This removable cover closes the drive bay of a tow vehicle and the plugs of its motor drivers. Datum: the front screw line and the centreline; lengths run toward the tail.

- Side walls: inner faces at ±178.65, tops 2.3 mm above the seats. The top is to lie level with them. From 482 to 554 the walls are notched 32 mm deep.
- A fixed deck ends 16.5 ahead of the datum.
- M5 nuts: 0, ±165; 423, ±165; 423, ±122; 460, ±146.
- Supports about 0.6 mm below the seats: two bars, 4.8 thick, at ±101 from 102 to 382; two posts at 542, ±42.
- The drivers' plugs reach to 490, ±126, and must be covered.
- A battery plug from 558 on must stay in reach.
- A 90 kg person may step on it.
- Indoors; 200 a year.

The walls' tops set the thickness: 2.28 mm sheet lies level with them. The question is whether that bears a foot. Between the bars it spans 197 mm. A 90 × 250 mm sole with 900 N gives 34 N m, or 158 MPa if only the strip under the foot works. The sheet beside it helps, but DC01 can yield from 140 MPa. Ahead of the bars only the two front screw seats carry it, which is weaker still, so this is to be tested.

The cover is flat, laser cut, brushed all round its outline and powder coated. It is 355 mm wide, with just over 1 mm to each wall, and starts 14 mm ahead of the front screws, clear of the deck.

It runs past the drivers' plugs to 500 mm, with its corners cut back over the last 18 mm. From there a tapering tongue reaches 547 mm, onto the two posts, and leaves the battery plug free. Eight 5.5 mm holes take the screws.

The model, in CadQuery:

```python
"""Middle cover. x runs toward the tail, with the front screw line at x = 668; the centre line is y = 0, and the underside z = 0."""

import cadquery as cq

COVER = 2.28
EDGE_BREAK = 0.3  # plates that a hand meets, and that are too long for the tumbler, are brushed at the bench
CLEAR = {3: 3.4, 4: 4.5, 5: 5.5, 6: 6.6, 8: 9}


def both(x, y):
    """A place and its twin across the centre line, left side first."""
    return [(x, -y), (x, y)]


SEAT_X0 = 1150
LID_HALF = 177.5
COVER_X0, COVER_X1, TONGUE_X, TONGUE_HALF = 654, 1168, 1215, 106
COVER_FRONT_SCREWS, COVER_REAR_SCREWS = both(668, 165), both(1091, 165) + both(1091, 122) + both(1128, 146)


def mirrored(half):
    """The corners of one side, then their twins across the centre line."""
    return half + [(c[0], -c[1], *c[2:]) for c in reversed(half)]


half = [(COVER_X0, LID_HALF, 2), (SEAT_X0, LID_HALF, 2), (COVER_X1, LID_HALF - 18, 3), (COVER_X1, TONGUE_HALF, 6), (TONGUE_X, TONGUE_HALF - 30, 8)]
corners = mirrored(half)

cover = cq.Workplane("XY").polyline([(u, v) for u, v, _ in corners]).close().extrude(COVER)
for u, v, radius in corners:
    cover = cover.edges("|Z").edges(cq.selectors.NearestToPointSelector((u, v, COVER / 2))).fillet(radius)

cover = cover.faces("|Z").edges().chamfer(EDGE_BREAK)

cover = (
    cover.faces(">Z")
    .workplane(origin=(0, 0, 0))
    .pushPoints(COVER_FRONT_SCREWS + COVER_REAR_SCREWS)
    .hole(CLEAR[5])
)

result = cover
```
